The buoyancy float of an underwater vehicle is a block of rigid foam. It rests on two metal bars and is held down at four points. Each point needs an anchor in the foam, which is this part.

- Bar: 12 mm wide and 12 mm high, under the foam's flat underside.
- Bolt: M6, stainless steel, from below through a 6.6 mm hole in the bar; it stands 13 mm above the bar's top.
- Foam: at least 70 mm deep there, and weak under point loads. It mustn't be squeezed by the bolt.
- Load: 170 N of pull on each anchor, if someone hauls the vehicle up by its float.
- The float comes off for service, so the thread is used again and again.
- Sea water, always wet; no water path into the foam.
- 80 pieces a year.

Foam can't hold a thread, so the pull has to be spread over a large bonded face. I turn a sleeve from 6061 bar, hard anodised for sea water, 20 mm across and 30 mm long.

Glued in along its whole side, it loads the foam with only 170 / (π x 20 x 30) = 0.09 MPa. Two grooves round it, 4 mm wide and 1.5 mm deep, fill with adhesive and lock it mechanically, should the bond to the metal ever let go.

Its lower end lies flush with the foam and sits on the bar. The bolt thus clamps metal on metal, and its preload never reaches the foam.

The M6 thread is 17 mm deep, so the bolt's 13 mm never bottoms, and that is over two diameters of engagement for repeated use. In sea water, though, a stainless bolt corrodes an aluminium thread and seizes in it, and the anodising wears off a thread that is often used. So the bolt goes in with fresh low-strength thread locker each time, which fills the thread and keeps the water out. The far end stays solid, which keeps water out of the foam. A 1 mm bevel there helps the sleeve into its hole without scraping off the glue.

The part in build123d (millimetres):

```python
"""Float sleeve."""

from build123d import *

SLEEVE_D = 20
SLEEVE_L = 30
SLEEVE_THREAD = 17


def outline(points):
    """A polygon; a point's third number rounds that corner."""
    if sum(a[0] * b[1] - a[1] * b[0] for a, b in zip(points, points[1:] + points[:1])) < 0:
        points = points[::-1]
    with BuildSketch() as sketch:
        Polygon(*[p[:2] for p in points], align=None)
        for x, y, radius in (p for p in points if len(p) > 2):
            fillet(sketch.vertices().sort_by_distance((x, y, 0))[0], radius)
    return sketch.sketch


def profile(*points):
    """The half section of a round piece as (radius, z); a point's third number chamfers that corner."""
    corners = []
    for before, point, after in zip(points[-1:] + points[:-1], points, points[1:] + points[:1]):
        here = Vector(point[:2])
        ends = [here + (Vector(p[:2]) - here).normalized() * point[2] for p in (before, after)] if len(point) > 2 else [here]
        corners += [(p.X, p.Y) for p in ends]
    return corners


def turned(section, mode=Mode.ADD):
    revolve(Plane.XZ * outline(section), Axis.Z, mode=mode)


SLEEVE_SECTION = profile((3, 0), (SLEEVE_D / 2, 0, 0.5), *[p for z in (7, 18) for p in ((SLEEVE_D / 2, z), (SLEEVE_D / 2 - 1.5, z), (SLEEVE_D / 2 - 1.5, z + 4), (SLEEVE_D / 2, z + 4))],
                         (SLEEVE_D / 2, SLEEVE_L, 1), (0, SLEEVE_L), (0, SLEEVE_THREAD + 4), (2.5, SLEEVE_THREAD + 4), (2.5, SLEEVE_THREAD), (3, SLEEVE_THREAD))

with BuildPart() as sleeve:
    turned(SLEEVE_SECTION)

result = sleeve.part
```
